The payload floor in a survey drone's nose must hand its load down into a thin, curved lower shell, and this frame does so near the floor's front end. Measured from the nose's centreline and the wing's chord plane, the floor's underside lies 100 mm down; the floor is 4 mm thick and has two slots, 20.3 x 4.2 mm, centred 40 mm either side, while the shell's inside is about 180 mm wide at that height and 134 mm down at its lowest. A 4.5 kg payload in a 10 g landing puts about 200 N on the frame, in cooling air that may be damp, and 50 are needed a year.

The load comes straight down and spreads into a curved skin, so a flat plate on edge is enough. I cut it by laser from 4 mm birch plywood, which is light, bonds well and needs no tool. Damp swells bare plywood and can part its plies, so they must be glued for outdoor use, and varnish must seal all that the adhesive doesn't cover.

The lower edge follows the shell with 0.15 mm for adhesive at the frame's front face. The laser cuts it square while the shell deepens toward the rear, so the gap grows to about 0.8 mm at the rear face, and the adhesive must be a thickened epoxy that fills it. The edge is about 200 mm long, so 200 N over a 4 mm edge is only 0.25 MPa in the bond. The top edge lies under the floor, and two tabs 20 mm wide rise through the floor's slots and end flush with its top. They locate the floor before the adhesive sets.

A window of 84 x 15 mm with rounded corners lightens the middle. It leaves 7 mm under the floor and about 12 mm above the shell at the centreline.

The model, in FreeCAD:

```python
"""Front nose former, laid flat: x runs across from the nose's centreline, y up from the chord plane, and z aft from the front face."""

import FreeCAD as App
import Part
from FreeCAD import Vector

GLUE = 0.15  # bond line
SKIN = 1
POD_HALF = 128
POD_DEPTH = {1: 90, -1: 155}  # above and below the chord plane
POD_FULL = {1: (0.975, 0.7, 0.62), -1: (0.94, 1, 0.95)}
NOSE_Y = 220
NOSE_ROWS = ((787, 3, 1, 0), (783, 69, 1, 0.5), (670, 118, 0.6, 1.2), (445, POD_HALF, 0, 1), (NOSE_Y, POD_HALF, 0, 1))  # y, half width, a wall's move aft and in
FRAME_T = 4
FLOOR_Z = -100
NOSE_FORMER_Y = (385, 560)
FORMER_TAB = 40
Y = Vector(0, 1, 0)
BOTH = (-1, 1)
FAR = 300


def span(middle, size):
    return middle - size / 2, middle + size / 2


def curve(poles):
    bezier = Part.BezierCurve()
    bezier.setPoles(poles)
    return bezier


def where(poles, way, value, low=0.0, high=1.0):
    """The t at which a curve reaches value along way."""
    bezier = curve(poles)
    rising = bezier.value(high).dot(way) > bezier.value(low).dot(way)
    for _ in range(30):
        middle = (low + high) / 2
        low, high = (middle, high) if (bezier.value(middle).dot(way) < value) == rising else (low, middle)
    return low


def arch(y, half, high, side):
    """The pod's curve above (1) or below (-1) the chord plane; it leans in from the parting for draft."""
    flank, rise, shoulder = POD_FULL[side]
    right = ((1, 0), (flank, rise), (shoulder, 1.6 - rise / 2))
    return [Vector(a * half, y, side * b * high) for a, b in (*right, *((-a, b) for a, b in reversed(right)))]


def nose_net(side, wall=0):
    return [arch(y - wall * aft - (wall and y == NOSE_Y), half - wall * inward, half * POD_DEPTH[side] / POD_HALF - wall * inward, side) for y, half, aft, inward in NOSE_ROWS]


def arch_at(net, y):
    t = where([row[0] for row in net], Y, y)
    return [Vector(p.x, y, p.z) for p in (curve(list(poles)).value(t) for poles in zip(*net))]


def upright(poles):
    """Poles across the pod, laid into the xy plane."""
    return [Vector(p.x, p.z, 0) for p in poles]


def window(x, y, radius=0):
    """A block as thick as the frame, with its upright edges rounded."""
    block = Part.makeBox(x[1] - x[0], y[1] - y[0], FRAME_T, Vector(x[0], y[0], 0))
    if radius:
        block = block.makeFillet(radius, [e for e in block.Edges if e.BoundBox.ZLength > FRAME_T / 2])
    return block


y = NOSE_FORMER_Y[1]

poles = upright(arch_at(nose_net(-1, SKIN + GLUE), y))
section = Part.Wire([curve(poles).toShape(), Part.LineSegment(poles[-1], poles[0]).toShape()])
frame = Part.Face(section).extrude(Vector(0, 0, FRAME_T))
frame = frame.cut(window((-FAR, FAR), (FLOOR_Z, FAR)))
frame = frame.multiFuse([window(span(side * FORMER_TAB, 20), (FLOOR_Z - 1, FLOOR_Z + FRAME_T)) for side in BOTH]).removeSplitter()
frame = frame.cut(window((-42, 42), (FLOOR_Z - 22, FLOOR_Z - 7), 7))

result = frame
Part.show(result)
```
